Front shell for a tilting camera ball. Datum: tilt axis at mid-width; positions are (x, z), depths are ahead of the axis, mm.
- Dome rim: radius 43.7. Side supports: no nearer than x ±21.25. The ball tilts from 10° down to 50° up, over a tray with its floor at z -17.6, falling to -18.7 between 24 and 30 ahead.
- Rear shell meets it 10 ahead. 2 mm screws at (±15.6, -7.5), (±13.6, 23.6) hold the camera board, front 21 ahead; those at (-15.6, -7.5), (13.6, 23.6) also hold the rear shell.
- Light board, front 34.5 ahead, screws (±15.4, 0.8). In front of it: 7.4 reflectors (±10.7, 15.3), 9.4 microphone boss (0, 15.3), 3.1 windows (±11.8, 7).
- Lens (0, -1): 11.2 nose to 42 ahead, shoulder at 39.2, foam ring 17.4×1.5.
- Top: microSD card, 11×1, at x -1.9, 19 ahead, ending at z 34.9; reset button x 9.4, 19.3 ahead; soft flap 25×12.4×0.85, 19.5 ahead, with 1.6 strap at x -11, 16.5 ahead.

Hands push the face with 19 N. We make 60,000 yearly.

Many small fittings must line up in one visible face, so they all register in this black ABS moulding. Its 43 mm radius leaves 0.7 mm to the dome's rim, and flat sides 42 mm apart leave at least 0.25 mm to the supports. The face is 1.8 mm thick, the sides 1.5 mm.

Reflectors, boss and windows go in from behind, into sleeves. The light board then closes over them, so they need no screws. A notch keys each reflector's foot.

The lens seat lies 40.2 mm ahead, 1 mm from the lens's shoulder, and squeezes the 1.5 mm foam into a light seal. The opening flares to a 14 mm bezel.

On top, a recess 0.85 mm deep takes the flap flush. Under it, a finger dish surrounds the card's end, and an 11.5 x 1.2 mm slot guides the card into its socket. Reset and strap have 1.8 mm holes. One slide from above forms all of this. Bosses behind the face take the boards and the rear shell.

The model, in FreeCAD:

```python
"""Ball front."""

import math
import FreeCAD as App
import Part
from FreeCAD import Vector

WALL, RIB, DRAFT, GAP = 1.5, 1.0, 0.7, 0.15
BOSS_D = 4.2
PILOT_D = 1.6
PILOT_L = 5.8
BALL_R = 43
BALL_T = 1.8
BALL_HALF = 21
BALL_LOW = -13.4
BALL_SPLIT = 10
CHIN_SLOPE = 3.5
LAMP_X, LAMP_Z, LAMP_D = 10.7, 15.3, 7.6
DOT_X, DOT_Z, DOT_D = 11.8, 7, 3.1
DOT_SEAT, DOT_GRIP = 36.8, 2.2
EYE_Z = 15.3
EYE_D = 9.4
LENS_Z = -1
BEZEL_D = 14
LENS_NOSE_D = 11.2
LENS_AHEAD = 42
FLAP_W, FLAP_L, FLAP_Y, FLAP_T = 25, 12.4, -19.5, 0.85
RESET = (9.4, -19.3)
RESET_D = 1.8
CARD_X = -1.9
CARD_Y = -19
CARD_SLOT = (11.5, 1.2)  # leads a microSD card, 11 x 1, into its socket
DISH_HALF, DISH_Y, DISH_Z, DISH_T = 6.6, (-24, -14.2), 34.9, 0.9  # finger dish, level with the latched card's end
NAIL_X, NAIL_Y, NAIL_Z = (-7.8, -1.8), -11.7, 38.9  # notch that reaches under the flap's rear edge
TETHER = (-11, -16.5)
LIGHT_AHEAD = 34.5
CAMERA_AHEAD = 21
LIGHT_SCREWS = [(15.4, 0.8), (-15.4, 0.8)]
CAMERA_SCREWS, SHELL_SCREWS = [(15.6, -7.5), (-13.6, 23.6)], [(-15.6, -7.5), (13.6, 23.6)]
LENS_SEAT = 40.2
SEAL_D = 17.4
Y, Z = Vector(0, 1, 0), Vector(0, 0, 1)
FRONT = Vector(0, -1, 0)


def tan(degrees):
    return math.tan(math.radians(degrees))


def pins(points, way, d, length, draft=DRAFT):
    """Bosses or cored holes: d across at each point, widening by the draft along the way."""
    if not draft:
        return [Part.makeCylinder(d / 2, length, Vector(*p), way) for p in points]
    return [Part.makeCone(d / 2, d / 2 + length * tan(draft), length, Vector(*p), way) for p in points]


def pilots(points, way, depth=PILOT_L):
    """Drafted holes for thread-forming screws; deep ones run on to core the boss out."""
    return pins(points, way, PILOT_D + 0.06, depth, -DRAFT)


def block(x0, x1, y0, y1, z0, z1):
    return Part.makeBox(abs(x1 - x0), abs(y1 - y0), abs(z1 - z0), Vector(min(x0, x1), min(y0, y1), min(z0, z1)))


def polygon(points):
    points = [Vector(*p) for p in points]
    return Part.makePolygon(points + points[:1])


def rounded(x, y, z, length, width, r):
    """Outline of a level rectangle with rounded corners, centred on x, y."""
    a, b = length / 2 - r, width / 2 - r
    centres = [(x + a, y + b), (x - a, y + b), (x - a, y - b), (x + a, y - b)]
    arcs = [Part.makeCircle(r, Vector(cx, cy, z), Z, 90 * i, 90 * i + 90) for i, (cx, cy) in enumerate(centres)]
    edges = []
    for i, arc in enumerate(arcs):
        following = arcs[(i + 1) % 4]
        edges += [arc, Part.makeLine(arc.Vertexes[-1].Point, following.Vertexes[0].Point)]
    return Part.Wire(edges)


def rib(start, end, way, height, t=RIB, draft=DRAFT):
    """A wall whose top edge runs from start to end; it thickens by the draft toward its root."""
    start, end = Vector(*start), Vector(*end)
    across = (end - start).cross(way)
    across.normalize()
    root = t / 2 + height * tan(draft)
    corners = [start + across * (t / 2), start - across * (t / 2), start - across * root + way * height, start + across * root + way * height]
    return Part.Face(polygon(corners)).extrude(end - start)


def level(spots, z):
    return [(x, y, z) for x, y in spots]


def ahead(spots, distance):
    return [(x, -distance, z) for x, z in spots]


def both(x, z):
    return [(x, z), (-x, z)]


def globe(radius):
    """A sphere with its poles on the tilt axis."""
    return Part.makeSphere(radius).rotated(Vector(0, 0, 0), Y, 90)


LAMP_LEAN = math.degrees(math.atan2(LAMP_X, LAMP_Z))


def ball_front_body(inset, end):
    """The front of the ball, up to y = end; sides and underside lean in from the split."""
    wall, depth = min(inset, WALL), BALL_R + 1 - BALL_SPLIT
    sections = []
    for y, run in ((end, -BALL_SPLIT - end), (-BALL_R - 1, depth)):
        half, low = BALL_HALF - wall - run * tan(DRAFT), BALL_LOW + wall + run * tan(CHIN_SLOPE)
        sections.append(polygon([(-half, y, low), (half, y, low), (half, y, 50), (-half, y, 50)]))
    return Part.makeLoft(sections, True, True).common(globe(BALL_R - inset))


def flap_prism(grow):
    outline = rounded(0, FLAP_Y, 25, FLAP_W + 2 * grow, FLAP_L + 2 * grow, 3 + grow)
    return Part.Face(outline).extrude(Z * 25)


def dish():
    """The hollow round the card's end, and the nail notch behind it."""
    sections = []
    for rise in (0, 12):
        grow = rise * tan(DRAFT)
        sections.append(rounded(CARD_X, sum(DISH_Y) / 2, DISH_Z + rise, 2 * (DISH_HALF + grow), DISH_Y[1] - DISH_Y[0] + 2 * grow, 0.6 + grow))
    hollow = Part.makeLoft(sections, True, True)
    return hollow.fuse(block(*NAIL_X, DISH_Y[1] - 1, NAIL_Y, NAIL_Z, DISH_Z + 12)).removeSplitter()


def card_slot():
    """Guides the card by its two edges; the middle is widened for the nail that pushes the card home"""
    z = DISH_Z - DISH_T - 1
    slot = Part.Face(rounded(CARD_X, CARD_Y, z, *CARD_SLOT, 0.2)).extrude(Z * 12)
    middle = Part.Face(rounded(CARD_X, CARD_Y + 0.4, z, 6, 4.8, 1)).extrude(Z * 12)
    return slot.fuse(middle).removeSplitter()


def dish_housing():
    """The walls and floor round the finger dish, widening toward the front."""
    sections = []
    for run in (0, 15):
        grow = run * tan(DRAFT)
        y, half = DISH_Y[1] + RIB - run, DISH_HALF + RIB + grow
        low, high = DISH_Z - DISH_T - grow, DISH_Z - DISH_T + 10 + grow
        sections.append(polygon([(CARD_X - half, y, low), (CARD_X + half, y, low), (CARD_X + half, y, high), (CARD_X - half, y, high)]))
    return Part.makeLoft(sections, True, True)


def make_ball_front():
    lamps, dots, within = both(LAMP_X, LAMP_Z), both(DOT_X, DOT_Z), ball_front_body(0.9, -BALL_SPLIT)
    board_bosses = CAMERA_SCREWS + SHELL_SCREWS

    # bosses, sleeves and the lens seat behind the face
    parts = pins(ahead(board_bosses, CAMERA_AHEAD), FRONT, BOSS_D, 22, 1)
    parts += [rib((x, -CAMERA_AHEAD - 3, z), (math.copysign(BALL_HALF, x), -CAMERA_AHEAD - 3, z), FRONT, 19, 0.9) for x, z in board_bosses]
    parts += pins(ahead(LIGHT_SCREWS, LIGHT_AHEAD), FRONT, BOSS_D, 8, 1.2)
    parts += pins(ahead(lamps, LIGHT_AHEAD + 0.1), FRONT, LAMP_D + 2, 8, 1.2)
    parts += pins(ahead(dots, DOT_SEAT), FRONT, DOT_D + 2, 6, 1.2)
    parts += pins(ahead([(0, EYE_Z)], LIGHT_AHEAD + 1), FRONT, EYE_D + 2.8, 8, 1.2)
    parts += pins(ahead([(0, LENS_Z)], LENS_SEAT), FRONT, SEAL_D + 0.6, 3, 0)
    parts.append(dish_housing())
    parts.append(block(NAIL_X[0] - RIB, NAIL_X[1] + 0.9, DISH_Y[1], NAIL_Y + 0.9, NAIL_Z - DISH_T, BALL_R))
    fittings = parts[0].multiFuse(parts[1:]).removeSplitter().common(within)

    shell = ball_front_body(0, -BALL_SPLIT).cut(ball_front_body(BALL_T, 1 - BALL_SPLIT))
    shell = shell.fuse(fittings).removeSplitter()

    cuts = []
    for x, z in board_bosses:
        cuts += pilots(ahead([(x, z)], CAMERA_AHEAD), FRONT, 12 if z < 0 else 8.5)
    cuts += pilots(ahead(LIGHT_SCREWS, LIGHT_AHEAD), FRONT, 4.5)
    # openings: spotlights with a notch for each reflector's foot, two dots, the boss and the lens with its bezel
    cuts += pins(ahead(lamps, BALL_R), Y, LAMP_D - 0.2, BALL_R - LIGHT_AHEAD + 1, 1)
    for s in (1, -1):
        notch = block(-1.3, 1.3, -LIGHT_AHEAD - 1, 1 - LIGHT_AHEAD, -LAMP_D / 2 - 1.4, 0)
        cuts.append(notch.rotated(Vector(0, 0, 0), Y, s * LAMP_LEAN).translated(Vector(s * LAMP_X, 0, LAMP_Z)))
    cuts += pins(ahead(dots, DOT_SEAT), FRONT, DOT_D - 0.05, DOT_GRIP, 0)
    cuts += pins(ahead(dots, DOT_SEAT + DOT_GRIP), FRONT, DOT_D - 0.05, 4, 1.5)
    cuts += pins(ahead([(0, EYE_Z)], BALL_R), Y, EYE_D + 0.3, BALL_R - LIGHT_AHEAD, 1)
    cuts += pins(ahead([(0, EYE_Z)], LIGHT_AHEAD + 1), Y, EYE_D + 2.2, 2, 0)
    cuts += pins(ahead([(0, LENS_Z)], LENS_SEAT), FRONT, LENS_NOSE_D + 0.4, 4, 0)
    cuts += pins(ahead([(0, LENS_Z)], LENS_AHEAD - 0.4), FRONT, LENS_NOSE_D + 0.4, 1.6, math.degrees(math.atan2((BEZEL_D - LENS_NOSE_D - 0.4) / 2, 0.8)))
    # recess for the flap; finger dish, card slot, nail notch, reset hole and tether hole under it
    cuts.append(flap_prism(GAP).cut(globe(BALL_R - FLAP_T)))
    cuts.append(dish())
    cuts.append(card_slot())
    cuts += pins(level([RESET, TETHER], DISH_Z - DISH_T - 1), Z, RESET_D, 12, 0)
    for tool in cuts:
        shell = shell.cut(tool)
    return shell.removeSplitter()


result = make_ball_front()
Part.show(result)
```
